- Sits on the face of a small motor, and holds one end of a layshaft at the right distance from the motor's shaft.
- Origin: the motor shaft's axis at the motor's face.
- Motor: boss 4 mm in diameter and 0.8 mm high; a tapped M1.6 hole at (4.5, 0).
- Layshaft: pivot of 0.97 mm at (−3.7, 0), turning at about 7,800 rpm with some 5 N on its teeth. The gears run badly if the distance grows by more than 0.05 mm.
- Two pillars to a second plate: 1.17 mm spigots at (3.5, ±2.1). Nothing may stand out toward the motor.
- Room: a slot of 12.5 × 8.1 mm with 3.5 mm corners, longer along x; the layshaft's shoulder leaves 1.1 mm from the motor's face.
- Greased; 60,000 a year.

The distance between two holes is what counts here. Brass strip is stamped to shape, then the boss's bore and the layshaft's hole are reamed, to 4.01 and 1.0 mm. Brass also serves as the bearing for the steel pivot, so no bush is needed.

- The plate is 12.4 × 8 × 1 mm with 3.5 mm corners, and drops into its slot with 0.1 mm to spare each way. At 1 mm it leaves the layshaft 0.1 mm of play at this end.
- The boss centres the plate. One M1.6 screw through a 1.7 mm hole holds it.
- The pillars' holes are 1.2 mm, countersunk to 1.7 mm on the motor's side. The spigots are staked into them flush, and the motor's face lies flat.
- 1.2 mm of brass remains between the bore and the layshaft's hole.

The model, in build123d:

```python
"""Motor plate. Pilots on the motor's boss and is screwed to its face"""

import collections
from build123d import *

MOTOR_BOSS_D = 4
FACE_HOLE_AT = 4.5
MODULE = 0.2
BACKLASH = 0.03
Gear = collections.namedtuple("Gear", "teeth shift tip backlash")
MOTOR_PINION, LAY_WHEEL = Gear(11, 0.4, 2.76, 0), Gear(26, -0.4, 5.44, BACKLASH)
CENTRES = MODULE * (MOTOR_PINION.teeth + LAY_WHEEL.teeth) / 2
FRAME_W, FRAME_L, FRAME_T, FRAME_R = 8, 12.4, 1, 3.5
FRAME_HOLE, FRAME_SCREW_HOLE, FRAME_PLAY = 1, 1.7, 0.01
PILLARS = [(3.5, -2.1), (3.5, 2.1)]
PILLAR_HOLE = 1.2
RIVET_D = 1.7


def frame_plate(pilot_d):
    """A plate of the gear frame, with its outer face on z = 0: a bore for what centres it, the layshaft's hole, and two countersunk holes for the pillars."""
    with BuildPart() as plate:
        with BuildSketch():
            RectangleRounded(FRAME_L, FRAME_W, FRAME_R)
            Circle((pilot_d + FRAME_PLAY) / 2, mode=Mode.SUBTRACT)
            with Locations((-CENTRES, 0)):
                Circle(FRAME_HOLE / 2, mode=Mode.SUBTRACT)
        extrude(amount=-FRAME_T)
        with Locations(*PILLARS):
            CounterSinkHole(PILLAR_HOLE / 2, RIVET_D / 2, counter_sink_angle=90)
    return plate.part


with BuildPart() as plate:
    add(frame_plate(MOTOR_BOSS_D))
    with Locations((FACE_HOLE_AT, 0)):
        Hole(FRAME_SCREW_HOLE / 2)

result = plate.part
```
